The gun's nose guides tire studs (9 mm flange, 5 mm body, 11 mm long) and carries the levers that handle them. Datum: its front face, x rearwards.

- Three jaws, 3.8 mm thick, on 3 mm pins at x = 35.5, 16.3 mm from the axis. Their inner faces slope 25 degrees, from 1.4 mm off the axis at x = 0.
- Under them three fingers, 3.4 mm thick, on pins at x = 54.5, radius 20.8.
- On top a finger 2.3 mm thick, pin at x = 9, 8 mm up.
- Rubber rings of 27 mm bore close the levers: 5 mm cord at x = 14.3, 2.5 mm at x = 46.
- A 7.85 mm rod runs from x = 62 to −12.
- The feed tube, 13.95 mm, slopes 25 degrees to meet the axis at x = 38, ending 34.5 mm short of it.
- A nut of 42 mm bore presses rearwards at x = 52; the body behind offers a 49 mm seat at x = 57, then a 45 mm socket 15.2 mm deep.

A jam puts 1.5 kN on the jaw pins. 1,000 a year.

Studs and a steel rod rub here millions of times, so the head is 42CrMo4: turned, drilled, slit, hardened, ground at the rod guide and spigot, and nickel plated.

The stud's path widens forwards, so that no ledge faces a flange: 9.6 mm in the feed channel, 9.7 in the bore, 10 at the muzzle. The rod's 8 mm guide is unbroken for the last 14 mm, behind the feed opening.

Three 4 mm slots stand at 120 degrees, one pointing down, which leaves the top for the feed and a 2.5 mm slot. A 63 mm cutter makes each jaw slot in two passes: a slanted cut leaves the 25 degree jaw seat, and a plunge makes room for the finger.

A collar, 48.8 mm across and 5 mm thick, is clamped between nut and seat; the 44.9 mm spigot behind it centres the head. A 14.1 mm notch takes the end of the feed tube, which keeps the head from turning. Two grooves round the outside hold the rubber rings.

The part in CadQuery (millimetres):

```python
"""Head."""

from math import radians, tan
import cadquery as cq

EDGE = 0.5
POINT = 140
HEAD_L, HEAD_D, NOSE_D, NOSE_R, CONE_L = 72, 41.7, 20, 2.5, 30
COLLAR_X, COLLAR_END, COLLAR_D, SPIGOT_D, SPIGOT_LEAD = 52, 57, 48.8, 44.9, 2
CHANNEL_D, CHANNEL_L, FEED_D, GUIDE_D = 9.7, 42, 9.6, 8  # for standard tire studs with a 9 mm flange and a 5 mm body
FEED_MOUTH_D, MUZZLE_D, MUZZLE_L = 10.2, 10, 22  # the stud's path widens at each step, so that no ledge faces the flange
FEED_X, FEED_ANGLE, NOTCH_AT, NOTCH_W = 38, 25, 34.5, 14.1
LOCK_X, LOCK_RING = 14.3, (27, 5)  # O-rings: bore, cord
HEAD_RING_X = 46
HEAD_GROOVE_W = 3.15
GROOVE_D = 26
JAW_ANGLES, SLOT_W, TOP_SLOT_W = (30, 150, 270), 4, 2.5
JAW_SAW_D, JAW_SAW, JAW_SEAT_L = 63, (34, 32.5), 17  # a slanted cut seats the jaw, a plunge to this centre takes the finger
TOP_SAW_D, TOP_SAWS, GATE_SEAT_R = 50, [(16, 27.5), (40, 29.3)], 6  # two plunges leave a seat for the separating finger
JAW_PIVOT = (35.5, 16.3)
FINGER_PIVOT = (54.5, 20.8)
GATE_PIVOT, PIN_D = (9, 8), 3
JAW_KNEE = (0, 1.4)
JAW_RAMP = 25
LEAD_ANGLE = 30


def taper(d, end_d, angle):
    """Length of a cone from d to end_d whose side leans by angle from its axis."""
    return (d - end_d) / 2 / tan(radians(angle))


def turned(*corners):
    """A solid of revolution about x through the corners (x, diameter) of its half section."""
    points = [(x, d / 2) for x, d in corners]
    return cq.Workplane("XY").polyline(points).close().revolve(360, (0, 0, 0), (1, 0, 0))


body = turned(
    (0, 0), (0, NOSE_D), (CONE_L, HEAD_D), (COLLAR_X, HEAD_D),
    (COLLAR_X, COLLAR_D), (COLLAR_END, COLLAR_D),
    (COLLAR_END, SPIGOT_D), (HEAD_L, SPIGOT_D), (HEAD_L, 0),
)
body = body.faces("<X").edges().fillet(NOSE_R)
body = body.faces(">X").edges().chamfer(SPIGOT_LEAD)

# O-ring grooves
lock_groove = (
    cq.Workplane("XY")
    .moveTo(LOCK_X, (GROOVE_D + LOCK_RING[1]) / 2 + 2)
    .slot2D(4 + LOCK_RING[1], LOCK_RING[1], 90)
    .revolve(360, (0, 0, 0), (1, 0, 0))
)
groove_start, groove_end = HEAD_RING_X - HEAD_GROOVE_W / 2, HEAD_RING_X + HEAD_GROOVE_W / 2
head_groove = turned(
    (groove_start, GROOVE_D), (groove_end, GROOVE_D),
    (groove_end, 2 * GROOVE_D), (groove_start, 2 * GROOVE_D),
)
body = body.cut(lock_groove).cut(head_groove)

# the stud's path
bore = turned(
    (0, 0), (0, MUZZLE_D), (MUZZLE_L, MUZZLE_D),
    (MUZZLE_L + taper(MUZZLE_D, CHANNEL_D, POINT / 2), CHANNEL_D), (CHANNEL_L, CHANNEL_D),
    (CHANNEL_L + taper(CHANNEL_D, GUIDE_D, POINT / 2), GUIDE_D), (HEAD_L, GUIDE_D), (HEAD_L, 0),
)
body = body.cut(bore)
body = body.faces(">X").edges(cq.selectors.RadiusNthSelector(0)).chamfer(EDGE)

feed = turned(
    (0, 0), (0, FEED_D), (NOTCH_AT - taper(FEED_MOUTH_D, FEED_D, LEAD_ANGLE), FEED_D),
    (NOTCH_AT, FEED_MOUTH_D), (NOTCH_AT, 0),
)
notch = (  # the feed tube's end keys the head
    cq.Workplane("XY")
    .box(10, NOTCH_W, 30, centered=(False, True, True))
    .translate((NOTCH_AT, 0, 0))
)
for tool in (feed, notch):
    body = body.cut(tool.rotate((0, 0, 0), (0, 1, 0), -FEED_ANGLE).translate((FEED_X, 0, 0)))

# jaw slots and their pins
jaw_seat = (
    cq.Workplane("XY")
    .moveTo(0, JAW_SAW_D / 2)
    .slot2D(2 * JAW_SEAT_L + JAW_SAW_D, JAW_SAW_D)
    .extrude(SLOT_W / 2, both=True)
    .rotate((0, 0, 0), (0, 0, 1), JAW_RAMP)
    .translate((*JAW_KNEE, 0))
)
jaw_plunge = cq.Workplane("XY").moveTo(*JAW_SAW).circle(JAW_SAW_D / 2).extrude(SLOT_W / 2, both=True)
jaw_pins = (
    cq.Workplane("XY")
    .pushPoints([JAW_PIVOT, FINGER_PIVOT])
    .circle(PIN_D / 2)
    .extrude(COLLAR_D, both=True)
)
for angle in JAW_ANGLES:
    for tool in (jaw_seat, jaw_plunge, jaw_pins):
        body = body.cut(tool.rotate((0, 0, 0), (1, 0, 0), angle))

# top slot and its pin
body = body.cut(
    cq.Workplane("XZ")
    .moveTo(0, GATE_SEAT_R + TOP_SAW_D / 2)
    .slot2D(2 * TOP_SAWS[1][0] + TOP_SAW_D, TOP_SAW_D)
    .extrude(TOP_SLOT_W / 2, both=True)
)
for saw in TOP_SAWS:
    body = body.cut(cq.Workplane("XZ").moveTo(*saw).circle(TOP_SAW_D / 2).extrude(TOP_SLOT_W / 2, both=True))
body = body.cut(cq.Workplane("XZ").moveTo(*GATE_PIVOT).circle(PIN_D / 2).extrude(COLLAR_D, both=True))

result = body
```
